Job: a fixed axle for the return roller of a belt, held at one end only.

Datum is the carrier's flat face, z 0, with z towards the roller. The carrier has a 12 mm H7 pilot hole 3 deep, and an M6 screw comes through its centre from behind. The roller spans z 3 to 33. It runs on two 6001 bearings, 12 × 28 × 8, one flush with each side, with a 14 mm spacer between their inner rings. The inner rings stand still and must slide on by hand. A DIN 471 circlip for 12 mm shafts keeps them on. A tube wall stands at z 36.1.

The belt pulls with 760 N at the roller's middle. Indoor use; 150 a year.

One end carries everything, so the pin must stand stiffly on its face. It is turned from C45 bar in line with its pilot.

A foot 22 mm across sits on the carrier. The belt's 760 N acts 18 mm out and tips the pin with 13.7 N m, which asks 1.2 kN of the M6 screw about the foot's edge. The pilot, 11.97 mm across, keeps it central.

A step 16.1 mm across touches only the bearing's inner ring. From there a journal of 11.988 mm runs to z 33, loose enough for the rings to slide on. At its root, hollowed by the M6 thread, the bending stress is about 72 MPa.

The circlip's groove is 11.5 mm across and 1.1 mm wide. The tip ends at z 35.4, which leaves 0.7 mm to the tube wall.

The part in CadQuery (millimetres):

```python
"""Y roller pin."""

import cadquery as cq

PITCH = {6: 1}
CORE = {6: 5}
LEAD_IN = 0.5
HTD5 = dict(width=25)
HTD5["face"] = HTD5["width"] + 5  # pulley and roller over their flanges
BEARING_6001 = dict(bore=12, ring=17.1, groove=11.5)
Y_BELT_X = 24
FORK_X = 42
Y_ROLLER = dict(w=HTD5["face"], bearing=BEARING_6001, lift=FORK_X - Y_BELT_X - HTD5["face"] / 2, foot=22, pilot=12, screw=6, tail=1.3)


def turned(profile):
    """Revolves a half section (radius, height)."""
    return cq.Workplane("XZ").polyline(profile).close().revolve(360, (0, 0, 0), (0, 1, 0))


def tap(z, d, depth):
    core = CORE[d] / 2
    drilled = depth + 3 * PITCH[d]
    return turned([(0, 0), (d / 2, 0), (d / 2, depth), (core, depth), (core, drilled), (0, drilled + 0.3 * CORE[d])]).translate((0, 0, z))


def pin_profile(size):
    """Half section of a roller's pin, from its pilot to its tip."""
    b, lift = size["bearing"], size["lift"]
    clip = lift + size["w"]
    tip = clip + 1.1 + size["tail"]
    pilot = size["pilot"] / 2
    foot = size["foot"] / 2
    shoulder = b["ring"] / 2 - 0.5
    groove = b["groove"] / 2
    journal = b["bore"] / 2 - 0.006  # g6: the inner rings stand still, and slide on
    return [
        (pilot - LEAD_IN, -2.5), (pilot - 0.015, -2), (pilot - 0.015, 0),
        (foot, 0), (foot, lift - 1),
        (shoulder, lift - 1), (shoulder, lift),
        (journal, lift), (journal, clip),
        (groove, clip), (groove, clip + 1.1), (journal, clip + 1.1),  # groove DIN 471
        (journal, tip - LEAD_IN), (journal - LEAD_IN, tip),
    ]


def roller_pin(size):
    profile = pin_profile(size)
    body = turned([(0, profile[0][1]), *profile, (0, profile[-1][1])])
    return body.cut(tap(profile[0][1], size["screw"], size["screw"] + 6))


result = roller_pin(Y_ROLLER)
```
